Laboratory technicians change the piston seals of their pipettes themselves, and whatever holds such a seal down in its cup must go in by a push and come out again with two simple pins. From the seal's seat upward, the rubber ring is 2.3 mm high when free and must be held at 2.0 mm; the cup's bore is 4.46 mm at that height and 4.56 mm at 7 mm, and two opposite windows, 2.1 mm wide, pierce its 1.1 mm wall from 4.8 to 6.5 mm. A 1.3 mm piston slides through the middle with about 0.2 N of drag, a moving bar comes down as far as the cup's rim at 7.4 mm, and 80,000 pieces a year are needed, eight to a pipette, for use at 4 to 40 °C.

I use a washer with two sprung arms, moulded in one piece. Acetal suits it because the arms must bend at every change of seal and spring back.

The washer is 4.36 mm across and 0.9 mm thick, and covers the rubber ring almost to the bore. Its 1.6 mm hole leaves 0.15 mm round the piston, so only the seal touches it.

The arms rise to 6.5 mm above the seat, where their lugs bear flat under the windows' upper edges. That fixes the washer at 2.0 mm and squeezes the ring by 0.3 mm. It also keeps everything below the rim and the moving bar.

Each lug catches about 0.33 mm of wall. A sloped lower face bends the arm inward on the way in. Over 3.6 mm of free length and 0.7 mm of thickness that strains it by roughly 3%, which acetal bears. A pin through each window presses the lugs back.

The washer has a flat, 0.45 mm deep, for the gate, so its stub can't scrape the bore.

The part in FreeCAD (millimetres):

```python
"""Retainer, drawn from the washer's underside, which lies 2.0 mm above the seal's seat."""

import math
import FreeCAD as App
import Part
from FreeCAD import Vector


def span(middle, width):
    return middle - width / 2, middle + width / 2


SHUT_OFF = 3
GATE_FLAT = 0.45  # sinks a gate's vestige under an edge that fits closely
PISTON_D = 1.3
LUG_Z = 4.5
LUG_W = 1.8
CUP_MOUTH_R = 2.23
RETAINER_T = 0.9
ARM_T = 0.7


def turned(*outline):
    """A body of revolution about z, from (radius, height) points."""
    points = [Vector(0, radius, height) for radius, height in outline]
    profile = Part.Face(Part.makePolygon(points + points[:1]))
    return profile.revolve(Vector(0, 0, 0), Vector(0, 0, 1), 360)


def rib(x, y, tip, root, draft=0.6):
    """A rib or pocket along z, x by y at its tip and wider toward its root."""
    grow = abs(root - tip) * math.tan(math.radians(draft))
    wires = []
    for z, g in ((tip, 0), (root, grow)):
        points = [Vector(x[0] - g, y[0] - g, z), Vector(x[1] + g, y[0] - g, z),
                  Vector(x[1] + g, y[1] + g, z), Vector(x[0] - g, y[1] + g, z)]
        wires.append(Part.makePolygon(points + points[:1]))
    return Part.makeLoft(wires, True, True)


r = CUP_MOUTH_R - 0.05

# Two arms, standing on the plate
arms = turned((r - ARM_T, 0), (r, 0), (r, LUG_Z - 1.3), (r + 0.43, LUG_Z - 0.2), (r + 0.43, LUG_Z), (r - ARM_T + 0.1, LUG_Z))
arms = arms.common(rib((-5, 5), span(0, LUG_W - 0.1), LUG_Z, RETAINER_T, SHUT_OFF))

# Plate with the piston's hole and the gate's flat; its seam falls in the flat
plate = Part.makeCylinder(r, RETAINER_T)
plate.rotate(Vector(0, 0, 0), Vector(0, 0, 1), 90)
plate = plate.cut(Part.makeCylinder((PISTON_D + 0.3) / 2, RETAINER_T))
plate = plate.cut(Part.makeBox(2 * r, 2 * GATE_FLAT, RETAINER_T, Vector(-r, r - GATE_FLAT, 0)))

result = plate.fuse(arms)
Part.show(result)
```
